The hand of a bomb disposal robot is open at the back, where two motors stick out. We need a cover that keeps out rain and knocks, and holds a slip ring and a small motor drive.

Datum: the rear of the hand's seal, squeezed to 0.8 mm, and the roll axis; x across, y up.
- Rear face: 120 x 96 mm, four M5 threads at x ±53.5, y ±41.5, with a flat rubber seal. Stay within this outline.
- Roll motor: 36 mm round, at x +35, y -21.9, ending 58 mm back.
- Grip motor: 36 mm round, on the axis, ending 55 mm back; it turns.
- Slip ring: its body, 32 mm round, lies on the axis from 60 to 110 mm back. It must be centred and kept from turning by its 11.7 mm wide lug, on the -x side at the rear end.
- Drive: 14 x 42 x 65 mm, glued to the -x wall.
- IP65. 50 a year.

A deep, thin shell with a socket inside would need a mould or a lot of milling. At fifty a year I print it in PA12 powder, in one piece, which also keeps it light at the end of the arm.

The shell is 112 × 92 mm outside and 120 mm deep, with 2.5 mm side walls and a 3 mm rear wall. The roll motor sets the width: it clears the wall by 0.5 mm. The 24 mm corners make room for the screws, with 5 mm from each screw's centre to the shell, so an M5 head just fits.

A 4 mm flange takes the hand's full outline and presses on the seal, with four 5.5 mm holes.

Inside the rear wall stands a socket of 32.3 mm bore. It centres the slip ring's last 20 mm, and a narrower ring at its foot sets the depth. A 12 mm slot holds the lug, so the ring's body can't follow the turning motor. The drive lies flat on the side wall.

The model, in CadQuery:

```python
"""Hand cover. z points forward along the roll axis; the datum, where the cover meets the seal, is at z = -70."""

import cadquery as cq

CLEAR = {3: 3.4, 4: 4.5, 5: 5.5, 6: 6.6, 8: 9.0}  # ISO 273
HAND_W = 120
HAND_H = 96
HAND_REAR = -70
HAND_CORNERS = [(x, y) for x in (-53.5, 53.5) for y in (-41.5, 41.5)]
COVER_W, COVER_H, COVER_R, COVER_END, COVER_T = 112, 92, 24, -190, 2.5
SOCKET_FLOOR = -180.3
GRIP_MOTOR_END = -125


def level(z):
    """The workplane at height z, looking up."""
    return cq.Workplane("XY", origin=(0, 0, z))


def block(width, height, r, z0, z1):
    """A block from z0 to z1 with its upright edges rounded."""
    return level(z0).rect(width, height).extrude(z1 - z0).edges("|Z").fillet(r)


def tube(outside, bore, z0, z1):
    return level(z0).circle(outside / 2).circle(bore / 2).extrude(z1 - z0)


t = COVER_T
cover = block(COVER_W, COVER_H, COVER_R, COVER_END, HAND_REAR - 4).faces("<Z").edges().fillet(4)
cover = cover.union(block(HAND_W, HAND_H, 3, HAND_REAR - 4, HAND_REAR))
cover = cover.cut(block(COVER_W - 2 * t, COVER_H - 2 * t, COVER_R - t, COVER_END + 3, HAND_REAR))

# socket for the slip ring, whose lug lies in the slot
cover = cover.union(tube(38, 32.3, COVER_END + 3, GRIP_MOTOR_END - 35))
cover = cover.union(tube(33, 27, COVER_END + 3, SOCKET_FLOOR))
slot = level(SOCKET_FLOOR).center(-10, 0).rect(20, 12).extrude(GRIP_MOTOR_END - 35 - SOCKET_FLOOR)
cover = cover.cut(slot)

cover = cover.cut(level(HAND_REAR).pushPoints(HAND_CORNERS).circle(CLEAR[5] / 2).extrude(-4))

result = cover
```
